Two ring magnets at the rear of a servo motor tell its speed and its pole position. Their common hub is to be designed; z runs rearward from the shaft shoulder it rests on.

- Shaft: 12 mm, shoulder 17 mm across; key 4 mm wide, z 2 to 14, standing to radius 7.5 mm. An M10×1 nut presses on the hub at z 33.
- Speed magnet: bore 24, outside 31, 8 mm long, from z 5.
- Pole magnet: bore 18, outside 25, 5 mm long, from z 27.
- Both are glued and six-pole, and return their flux on the inside. Their poles must hold their angle to the key.
- A fixed screen and board, z 20 to 25.6, have a 27 mm hole and are fitted after the hub.
- 2,000 rpm, about 100 °C, almost no torque.
- 2,000 a year.

Steel behind the rings closes their magnetic circuit, so I turn the hub from free-cutting steel and zinc it against rust.

It is a stepped sleeve, 33 mm long. A 27 mm collar stops the speed magnet at z 5. The pole magnet stops on a 21 mm neck at z 27. Both rings slide on from the rear, the larger first. Their seats are 0.1 mm under the magnets' bores, which leaves 0.05 mm all round for glue. The neck runs through the 27 mm hole in screen and board with 3 mm to spare.

The keyway is broached from end to end, 4 mm wide and open to radius 7.8 mm, 0.3 mm over the key. Both rings can then be magnetised on the hub with a pole centred on it. Under the pole magnet this leaves only 0.9 mm of wall at the keyway's corners. That is enough for a part that the nut merely squeezes lengthwise.

The model, in FreeCAD:

```python
"""Tacho hub."""

import FreeCAD as App
import Part
from FreeCAD import Vector

bond = 0.05
tacho_magnet, pole_magnet = (24, 31, 8), (18, 25, 5)
tacho_hub_len = 33
tacho_hub_bore = 12
tacho_magnet_from, pole_magnet_from = 5, 27
tacho_key = (4, 4, 12)
tacho_keyway_top = 7.8
tacho_hub_outside = [(27, 0, "C", 0.3), (27, tacho_magnet_from), (tacho_magnet[0] - 2 * bond, tacho_magnet_from),
                     (tacho_magnet[0] - 2 * bond, tacho_magnet_from + tacho_magnet[2] + 1, "C", 0.5), (21, tacho_magnet_from + tacho_magnet[2] + 1),
                     (21, pole_magnet_from), (pole_magnet[0] - 2 * bond, pole_magnet_from), (pole_magnet[0] - 2 * bond, tacho_hub_len, "C", 0.4)]
tacho_hub_inside = [(tacho_hub_bore, tacho_hub_len, "C", 0.3), (tacho_hub_bore, 0, "C", 0.5)]


def half_section(corners):
    points = [Vector(c[0] / 2, 0, c[1]) for c in corners]
    outline = []
    for i, c in enumerate(corners):
        corner = points[i]
        if len(c) == 4:
            size = c[3]
            for neighbour in (points[i - 1], points[(i + 1) % len(points)]):
                outline.append(corner + (neighbour - corner).normalize() * size)
        else:
            outline.append(corner)
    return Part.Face(Part.makePolygon(outline + outline[:1]))


hub = half_section(tacho_hub_outside + tacho_hub_inside).revolve(Vector(0, 0, 0), Vector(0, 0, 1), 360)
keyway = Part.makeBox(tacho_keyway_top, tacho_key[0], tacho_hub_len, Vector(0, -tacho_key[0] / 2, 0))
hub = hub.cut(keyway)

result = hub
Part.show(result)
```
